Inside each soft foot of a desktop robot sits a rigid piece that ties it to the housing; 100,000 are used a year. From the ankle's seat as datum, the housing offers a keyed recess 1.5 mm deep, 4.8 mm high and 4.96 wide with round ends, with a cross slot 8.36 wide and 1.6 mm high set 1 mm below the axis, and behind it a 1.5 mm floor through which a 2×6 thread-forming screw comes from inside. Each foot is splayed by 6° while the recess runs straight along the housing's mould pull, so the recess is 0.16 mm wider than its play alone would make it. The foot around it is silicone, cured on the piece at about 170 °C, with an 11 mm ankle and a pad 17.8×20.6 mm whose sole is 14.4 mm ahead on the axis. It must carry a 50 N forward pull and stop the foot from turning.

The curing heat rules out ABS, which softens near 100 °C. PA6-GF30 stands it and holds a screw thread well. The piece is injection moulded in two plates, parted at the flange.

A 4.6 mm stem carries two wings, 8 mm across and 1.4 mm thick. They lie below the axis, so the foot fits only one way up and cannot turn. The screw reaches 6 − 1.5 = 4.5 mm into the stem, of which 1.6 mm is its point: 50 / (π × 2 × 2.9) = 2.7 MPa in shear.

At the far end a 13 × 9 mm flange, 1.6 mm thick, spreads the pull into the silicone, which also flows through two 2 mm holes. The flange is wider than the ankle, which helps to keep the foot from slipping off. A hollow from the front evens out the stem's thickness and leaves a web of about 1.4 mm before the screw's hole.

The part in CadQuery (millimetres):

```python
"""Foot core. A winged boss on a flange."""

import math
import cadquery as cq

DRAFT = 0.6
BOSS_DRAFT = 1.2
CORE_D, CORE_L, CORE_HOLLOW = 4.6, 10, 2.2
WING_SPAN, WING_T, WING_DROP = 8, 1.4, 1
FLANGE_W, FLANGE_H, FLANGE_T, FLANGE_HOLE, FLANGE_HOLE_AT = 13, 9, 1.6, 2, (4, 1.2)
SPIGOT_L = 1.5
SCREW_L = 6
PILOT_D = 1.6
PILOT_L = SCREW_L + 0.5
POST_DRAFT = 0.5
FORWARD, BACKWARD = cq.Vector(0, -1, 0), cq.Vector(0, 1, 0)


def from_front(y, z=0):
    """A plane across the body that looks forward."""
    return cq.Workplane("XZ", origin=(0, y, z))


def drafted(d, length, y, direction=FORWARD, draft=DRAFT):
    """A round post of diameter d at its tip, which thickens along direction; a negative draft narrows it."""
    end_r = d / 2 + length * math.tan(math.radians(draft))
    return cq.Workplane(obj=cq.Solid.makeCone(d / 2, end_r, length, cq.Vector(0, y, 0), direction))


def pilot(depth):
    """A cored hole for a thread-forming screw, from its mouth forward."""
    return drafted(PILOT_D + 0.1, depth, SPIGOT_L, draft=-DRAFT - 0.2)


def spigot(length):
    """A boss with two wings below its axis, so that a foot goes in one way up."""
    wings = (
        from_front(SPIGOT_L, -WING_DROP)
        .sketch()
        .rect(WING_SPAN, WING_T)
        .vertices()
        .fillet(0.3)
        .finalize()
        .extrude(length, taper=-POST_DRAFT)
    )
    return drafted(CORE_D, length, SPIGOT_L, draft=POST_DRAFT).union(wings)


def core_shape():
    """The foot's core without its pilot hole: the silicone closes round the flange and through its holes."""
    # the boss ends halfway into the flange
    boss = spigot(SPIGOT_L + CORE_L - FLANGE_T / 2).faces(">Y").edges().chamfer(0.25)
    flange = (
        from_front(FLANGE_T - CORE_L)
        .slot2D(FLANGE_W, FLANGE_H)
        .pushPoints([(side * FLANGE_HOLE_AT[0], FLANGE_HOLE_AT[1]) for side in (-1, 1)])
        .circle(FLANGE_HOLE / 2)
        .extrude(FLANGE_T)
    )
    hollow = drafted(CORE_HOLLOW, CORE_L + SPIGOT_L - PILOT_L - WING_T, -CORE_L, BACKWARD, -BOSS_DRAFT)
    return boss.union(flange).cut(hollow)


result = core_shape().cut(pilot(PILOT_L))
```
